- Protects goods from the front wall of a robot's cargo bay, and keeps them off three thin leads that run behind it.
- Datum: top of the bay's padded floor, on the midline, at the inner face of the metal front wall.
- The leads and their clips need the first 30 mm behind that wall. The leads run 102 to 114 mm up, in clips 8 mm deep, and climb from there to the lock and the lid's switch; under the lock, 154 mm up, they reach 27 mm back. Four spacers, 30 mm deep and 90 mm high, stand there at 45 and 130 mm to either side.
- Above, a sloping metal flange: its underside is 193.8 mm up at 30 mm back, and rises 29° rearward. It reaches 163.5 mm to either side.
- Under the flange hangs a lock, 60 mm wide and 24 mm deep, between two plates whose outer faces are 68 mm apart.
- At 30 mm back, the metal corners leave 191 mm to either side, but the flanges folded in from their tops only 178.1 mm, 178 mm up.
- Goods of up to 20 kg slide against it when the robot brakes. Damp is possible.
- Yearly need: 60.

Goods must meet something soft that doesn't soak up water, so I use closed-cell foam board, 8 mm thick. It is cut flat from sheet and needs no mould.

The board is 356 mm wide, which passes the corners' flanges by 1.8 mm a side, and stands on the padded floor. The four spacers behind it keep the 30 mm free for the leads and take the push of the goods up to 90 mm, so there the foam doesn't have to span the whole width.

Above the spacers foam alone is too weak, even 10 mm thick. Foam of about 1 MPa, held only at their tops and under the flange 103 mm higher, bends the 3 mm to the leads under the lock with some 5 N and the 22 mm to the lead clips with some 40 N, and 20 kg braked at 3 m/s² push with 60 N. So the foam is glued to a 2 mm aluminium sheet on the side of the leads, cut 2 mm smaller all round, notch included, with its edges dulled. Even if the foam's top edge is crushed, the sheet meets the flange after 2.5 mm, which is some 2 mm at the leads under the lock.

It is 194.4 mm high and ends 0.5 mm under the flange, so that small items can't slip over it there. Past the flange's ends a plain board leaves a three-cornered hole open at either end, which lets through what is under 9 mm thick. So a three-cornered offcut of the floor's 20 mm foam, 13 mm wide and 15 mm long, is glued to the sheet at either end. It goes into the hole with the board, and leaves less than 1 mm beside it.

In the middle of the top edge is a notch, 72 mm wide and 30 mm deep. It clears the two plates by 2 mm a side and the sloping lock's underside by 3 mm.

CAD program (FreeCAD, mm):

```python
"""Liner front."""

import math
import FreeCAD as App
import Part
from FreeCAD import Vector

SHEET = 2
THIN = 1.5
NOSE = -395
FLOOR, KNEE, SHOULDER, SLOPE = 325, 134, 746, 29
SIDE_T = THIN
SEAL_GAP = 8
LINER_FLOOR_T = 20
LINER_T = 10  # foam and backing
BACKING_T, BACKING_IN = 2, 2  # aluminium sheet toward the leads, and how far it stays inside the foam's edges
OFFCUT = ((164, 0), (177, 0), (164, -15))  # fills the hole between the flange's end and the corner's flange; seen from above
NOSE_VOID = 30
LID_RISE = 73
LOCK_CASE = (42, 60, 24)
GUSSET_Y = 33


def cos(degrees):
    return math.cos(math.radians(degrees))


def tan(degrees):
    return math.tan(math.radians(degrees))


def on_slope(x, n=0):
    """The height at x of a plane that lies n above the sloping edge of the sides."""
    return SHOULDER + (x - KNEE) * tan(SLOPE) + n / cos(SLOPE)


FRAME_Z = (FLOOR + SHEET, SHOULDER - SIDE_T)
NOSE_LAND = LID_RISE - THIN - SEAL_GAP
BAY_Z = FRAME_Z[0] + LINER_FLOOR_T
BAY_FRONT, LINER_FRONT_HALF = NOSE + SHEET + NOSE_VOID, 178


def rounded_block(width, depth, height, radius, y):
    """A block on z = 0, centred on (0, y), with its upright edges rounded."""
    block = Part.makeBox(width, depth, height, Vector(-width / 2, y - depth / 2, 0))
    upright = [e for e in block.Edges if abs(e.CenterOfMass.z - height / 2) < 1e-4]
    return block.makeFillet(radius, upright)


def make_liner_front():
    """Stands on the padded floor against four spacers, up under the edge of the flange, and shuts the leads off from the cargo; notched for the lock.
    Drawn flat: x across the robot, y up from the padded floor; z = 0 is the face toward the metal wall, 30 mm behind it."""
    # Foam, aluminium sheet and offcuts are glued together, and drawn as one solid
    top = on_slope(BAY_FRONT + BACKING_T, NOSE_LAND - SHEET) - BAY_Z - 0.5
    notch = 2 * GUSSET_Y + 6, 2 * (LOCK_CASE[2] + 6)
    foam = Part.makeBox(2 * LINER_FRONT_HALF, top, LINER_T - BACKING_T, Vector(-LINER_FRONT_HALF, 0, BACKING_T))
    foam = foam.cut(rounded_block(*notch, LINER_T, 2, top))

    # the aluminium sheet
    sheet = Part.makeBox(
        2 * (LINER_FRONT_HALF - BACKING_IN),
        top - 2 * BACKING_IN,
        BACKING_T,
        Vector(-(LINER_FRONT_HALF - BACKING_IN), BACKING_IN, 0),
    )
    sheet = sheet.cut(rounded_block(*[size + 2 * BACKING_IN for size in notch], BACKING_T, 2 + BACKING_IN, top))

    # the offcuts, as high as the floor's foam is thick
    offcuts = []
    for side in (-1, 1):
        points = [Vector(side * x, top, z) for x, z in OFFCUT]
        profile = Part.Face(Part.makePolygon(points + points[:1]))
        offcuts.append(profile.extrude(Vector(0, -LINER_FLOOR_T, 0)))
    return foam.multiFuse([sheet] + offcuts).removeSplitter()


result = make_liner_front()
Part.show(result)
```
